A delivery robot stands on a flat steel base plate, 5 mm thick, that is too limp where the drive wells cut into it. A pair of these parts stiffens it.

- Datum: the drive axle for x (forward), the plate's top face for height.
- From x = -44 to 44 the plate is only 84 mm wide. The pair stands on it at 30 mm each side of the centreline.
- The bending moment there is up to 332 N m, shared by plate and pair.
- The battery's tray rests on the pair between x = -216 and -44, at most 28 mm above the plate.
- Two 4 mm cables run lengthwise between the pair.
- Free length: x = -430 to 375.
- Dry interior, occasional wash water from below.
- 400 a year.

The weak place is the 84 mm neck. The plate alone has a section modulus of 350 mm³, so 332 N m would mean 950 MPa. Two upright strips of the same 5 mm S235, 25 mm high, raise it to about 2,240 mm³ and the stress falls to 148 MPa. Their level top edge also seats the battery tray, at 25 mm.

The rib is a flat laser-cut piece, 750 mm long, so that it runs well past the neck at both ends. Four tabs, 30 mm wide, drop into slots in the plate and locate the rib for welding without a fixture. They are 4 mm long in a 5 mm plate, which leaves a 1 mm recess for weld underneath. The front end slopes down to 8 mm over its last 60 mm. Powder coating follows the welding.

CAD program (CadQuery, mm):

```python
"""Chassis rib, drawn lying on its side: x runs forward from the drive axle, y is the height above the plate's top face, z the thickness."""

import cadquery as cq

BASE_Z = (46, 51)  # chassis plate: its faces, above the floor
RIB_X = (-400, 350)
RIB_H = 25
RIB_TABS = (-330, -100, 100, 290)
TAB = 30

t = BASE_Z[1] - BASE_Z[0]
rib = (
    cq.Workplane("XY")
    .polyline([(RIB_X[0], 0), (RIB_X[1], 0), (RIB_X[1], 8), (RIB_X[1] - 60, RIB_H), (RIB_X[0], RIB_H)])
    .close()
    .extrude(t / 2, both=True)
    .edges("|Z").edges("<X").edges(">Y")
    .fillet(5)
)
tabs = (
    cq.Workplane("XY")
    .pushPoints([(x, 0) for x in RIB_TABS])
    .rect(TAB, 2 * (t - 1))
    .extrude(t / 2, both=True)
)

result = rib.union(tabs)
```
